A drone's camera gimbal hangs from soft dampers. This part joins them to the roll motor, which carries everything else. Positions are ahead of the motor's mounting face, sideways from the roll axis and above it.

- Four dampers, 13.5 mm to each side, 10.2 and 30.2 mm ahead. Their 5.4 mm necks grip a sheet 1.2 mm thick with its underside 20.3 mm up.
- Roll motor: 14 mm across, reaching forward from its face. It is held from behind by two M1.4 × 2.5 screws, 3 mm to each side of the axis; its threads are 1.9 mm deep.
- From 1.5 mm ahead of the face, a 17 mm shroud turns round the motor. Further ahead, the moving gimbal reaches about 18 mm up.
- Hung on the motor's face: 20 g, centred 25 mm ahead. A hard landing at 25 g makes that 4.9 N.
- One per drone, 60,000 a year.

The load hangs 25 mm ahead of the motor's face, so this is a bracket in bending: 4.9 N × 25 mm = 123 N mm. I make it one L-shaped moulding, since a joint between plate and hanger would sit where the moment passes.

The plate is 1.2 mm thick to suit the dampers, waisted between them and open in the middle. The hanger drops from its rear edge, about 14 mm wide, and ends round behind the motor. Just above the motor it is 1.9 mm thick, which gives about 14 MPa. PC-ABS takes that easily and is tougher than ABS. Two 1.2 mm gussets stiffen the corner and stay above the turning shroud.

Behind the motor a 10 mm recess thins the seat to 1.1 mm. The 2.5 mm screws then engage 1.4 mm of thread without bottoming. Across the thinned seat and its screw holes the stress rises to about 40 MPa, so the hard landing needs a test.

In the mould the hanger is drawn along its length with 0.7° of draft; two slides form the motor's seat and the holes behind it.

CAD program (build123d, mm):

```python
"""Lower damper plate. Hangs on the dampers and carries the roll motor.
Drawn in the drone's coordinates: ahead is -y and up is +z. The roll axis is at x = 0, z = 18, and the motor's mounting face at y = -40.8."""

import math
from build123d import *

DRAFT = 0.7
SMALL_CLEAR_D = 1.6
GIMBAL_AT = (0, -69.5, 18)
YOKE_BACK = (19, 21.7)
GIMBAL_MOTOR_D = 14
GIMBAL_MOTOR_LENGTH = 7
GIMBAL_HOLES = 3
GIMBAL_WEB = 1.1
HANGER_Y = GIMBAL_AT[1] + YOKE_BACK[1] + GIMBAL_MOTOR_LENGTH
HANGER_THICK = 1.7
DAMPERS = [(13.5, -71), (13.5, -51)]
DAMPER_NECK = 5.4
LOWER_PLATE_Z = 38.3
PLATE = 1.2
FORWARD = Plane.XZ  # sections seen from the front; heights on it run toward the nose


def both(half):
    """Points or a half outline, with the mirror image across x = 0."""
    return [*half, *((-x, *rest) for x, *rest in reversed(half) if x)]


def rect(x0, x1, y0, y1, *radius):
    return [(x1, y0, *radius), (x1, y1, *radius), (x0, y1, *radius), (x0, y0, *radius)]


def centred(width, height, *radius, at=(0, 0)):
    return rect(at[0] - width / 2, at[0] + width / 2, at[1] - height / 2, at[1] + height / 2, *radius)


def outline(corners, inset=0):
    """A face through corners (x, y) or (x, y, radius), its sides moved inward by inset."""
    points = [Vector(c[0], c[1]) for c in corners]
    sense = math.copysign(1, sum(a.cross(b).Z for a, b in zip(points, points[1:] + points[:1])))
    bends = []
    for k, corner in enumerate(corners):
        into, out = (points[k] - points[k - 1]).normalized(), (points[(k + 1) % len(points)] - points[k]).normalized()
        turn = math.atan2(into.cross(out).Z, into.dot(out))
        tip = points[k] + Vector(0, 0, sense).cross(into + out) * (inset / (1 + into.dot(out)))
        if len(corner) < 3:
            bends.append([tip])
            continue
        radius = max(corner[2] - inset * sense * math.copysign(1, turn), 0.2)
        reach = radius * math.tan(abs(turn) / 2)
        bends.append([tip - into * reach, tip + (out - into).normalized() * (radius / math.cos(turn / 2) - radius), tip + out * reach])
    edges = []
    for bend, following in zip(bends, bends[1:] + bends[:1]):
        if len(bend) == 3:
            edges.append(Edge.make_three_point_arc(*bend))
        edges.append(Edge.make_line(bend[-1], following[0]))
    return Face(Wire(edges))


def lofted(sections, plane=Plane.XY):
    """A ruled loft through (height, face) sections."""
    return Solid.make_loft([plane.offset(height) * face.outer_wire() for height, face in sections], ruled=True)


def pad(corners, start, end, draft=0, inset=0, plane=Plane.XY):
    """An extrusion of the outline from start to end, narrowing by its draft; a negative draft widens it."""
    if not draft:
        return Solid.extrude(plane.offset(start) * outline(corners, inset), plane.z_dir * (end - start))
    lean = abs(end - start) * math.tan(math.radians(draft))
    return lofted([(start, outline(corners, inset)), (end, outline(corners, inset + lean))], plane)


def block(x, y, z):
    return pad(rect(*x, *y), *z)


def turned(profile, at=(0, 0), plane=Plane.XY):
    """A revolve of (radius, height) corners about the plane's normal through at."""
    return plane * Pos(*at) * Solid.revolve(Plane.XZ * outline(profile), 360, Axis.Z)


def post(at, d, tip, root, draft=DRAFT, plane=Plane.XY):
    """A round boss or core that is d across at its tip and grows toward its root."""
    return turned([(0, tip), (d / 2, tip), (d / 2 + abs(root - tip) * math.tan(math.radians(draft)), root), (0, root)], at, plane)


def rod(at, d, start, end, plane=Plane.XY):
    return post(at, d, start, end, 0, plane)


def mirrored(*shapes):
    return [*shapes, *(shape.mirror(Plane.YZ) for shape in shapes)]


(x, front), (_, rear) = DAMPERS
top, axis, back = LOWER_PLATE_Z + PLATE, GIMBAL_AT[2], HANGER_Y + HANGER_THICK
with BuildPart() as plate:
    add(pad(both([(6, front + 1, 4), (x + 4, front - 7, 3.6), (x + 4, front + 4, 3), (x - 2, (front + rear) / 2, 6), (x + 4, rear - 4, 3), (x + 4, rear + 4.5, 3.6), (8.5, back + 0.4, 1)]), LOWER_PLATE_Z, top))
    hanger = pad(rect(-7.3, 7.3, HANGER_Y - 0.5, back + 0.4), LOWER_PLATE_Z + 0.5, axis - 8, DRAFT)
    add(hanger & (block((-9, 9), (-50, -30), (axis, top)) + rod((0, axis), 13.8, 30, 50, FORWARD)))
    add(block((-9, 9), (-50, HANGER_Y), (0, axis + GIMBAL_MOTOR_D / 2 + 0.3)), mode=Mode.SUBTRACT)
    add(mirrored(pad([(HANGER_Y + 0.8, axis + 9.5), (HANGER_Y + 0.8, top - 0.5), (HANGER_Y - 5, top - 0.5), (HANGER_Y - 5, LOWER_PLATE_Z)], 5, 7, plane=Plane.YZ)
                 & pad(rect(5.5, 6.7, -60, -30), top, axis, 0.6)))
    add(rod((0, axis), 10, -HANGER_Y - GIMBAL_WEB, 30, FORWARD), mode=Mode.SUBTRACT)
    add(mirrored(rod((GIMBAL_HOLES, axis), SMALL_CLEAR_D, 30, 45, FORWARD)), mode=Mode.SUBTRACT)
    add([pad(centred(12, 16, 3, at=(0, -58)), 30, 45), *mirrored(*(rod(at, DAMPER_NECK, 36, 45) for at in DAMPERS))], mode=Mode.SUBTRACT)

result = plate.part
```
